- Joins a ball nut to the moving plate of a linear stage, and meets the end buffers if the stage overruns.
- Datum: the screw's axis, at the nut's flange face; x away from the flange.
- Nut: 24 mm body, 32 mm long behind the flange; four M4 flange screws on a 32 mm pitch circle, at 45°, reaching 6 mm in. The nut must find its own place on the screw before they are tightened.
- The plate's underside is 18 mm above the axis. Four M5 screws come down at x = 7 and 23, 20 mm either side, 10.5 mm deep.
- Below, a channel 64 mm wide has its floor 22 mm under the axis.
- Rubber buffers, 12 mm across and 14 mm high, stand on that floor 25.5 mm either side of the screw, beyond both ends.
- At the end of travel a bearing housing stands 60 mm from the datum.
- Axial force: 565 N running, 1,130 N at most. Overrun: 62 kg at 0.2 m/s.
- 720 a year.

The buffers shape this block as much as the nut does. To meet them squarely it must reach low and wide, so it is 60 mm wide, 2 mm clear of each channel wall, and ends 1 mm above the floor. It then overlaps 13 mm of the buffers' height. An overrun brings 62 × 0.2² / 2 = 1.2 J, which the rubber takes.

I mill it from 6061 bar, 30 mm long and 39 mm high. The loads are light: 1,130 N is about 280 N for each flange screw. Aluminium cuts quickly and adds little moving mass.

The bore is 24.3 mm, so the nut centres itself on the screw and only its flange is clamped. M4 threads are 10 mm deep in the flange face, and M5 threads 12 mm deep in the top.

CAD program (FreeCAD, mm):

```python
"""Nut block."""

import math
import FreeCAD as App
import Part
from FreeCAD import Vector

GUIDE_H = 28
AXIS_H = 10
NUT_U = -10
NUT_BLOCK_L = 30
NUT_BLOCK_W = 60
NUT_BLOCK_LOW = 21
NUT_D = 24
NUT_PCD = 32
NUT_SEAT = NUT_D + 0.3  # the nut finds its own place on the screw, and only its flange is held
RIGHT = Vector(1, 0, 0)
DOWN = Vector(0, 0, -1)
SIDES = (-1, 1)
PITCH = {3: 0.5, 4: 0.7, 5: 0.8, 6: 1, 8: 1.25, 10: 1.5, 12: 1.75}


def corners(a, b):
    """The four corners of an a x b rectangle about the origin."""
    return [(i * a / 2, j * b / 2) for i in SIDES for j in SIDES]


NUT_BLOCK_HOLES = [(NUT_U + NUT_BLOCK_L / 2 + a, b) for a, b in corners(16, 40)]
NUT_HOLES = corners(NUT_PCD / math.sqrt(2), NUT_PCD / math.sqrt(2))


def rods(spots, way, d, length):
    return [Part.makeCylinder(d / 2, length, spot, way) for spot in spots]


def tapped(spots, way, m, depth):
    """Blind threads, with the core hole three pitches deeper."""
    core = round(m - PITCH[m] + 0.001, 1)
    return rods(spots, way, m, depth) + rods(spots, way, core, depth + 3 * PITCH[m])


def lead_in(spot, way, d, size=0.5):
    return Part.makeCone(d / 2 + size, d / 2, size, spot, way)


top = GUIDE_H - AXIS_H
part = Part.makeBox(NUT_BLOCK_L, NUT_BLOCK_W, top + NUT_BLOCK_LOW,
                    Vector(0, -NUT_BLOCK_W / 2, -NUT_BLOCK_LOW))
part = part.cut(rods([Vector(0, 0, 0)], RIGHT, NUT_SEAT, NUT_BLOCK_L))
part = part.cut(lead_in(Vector(0, 0, 0), RIGHT, NUT_SEAT))
part = part.cut(tapped([Vector(0, *p) for p in NUT_HOLES], RIGHT, 4, 10))
part = part.cut(tapped([Vector(u - NUT_U, v, top) for u, v in NUT_BLOCK_HOLES], DOWN, 5, 12))

result = part
Part.show(result)
```
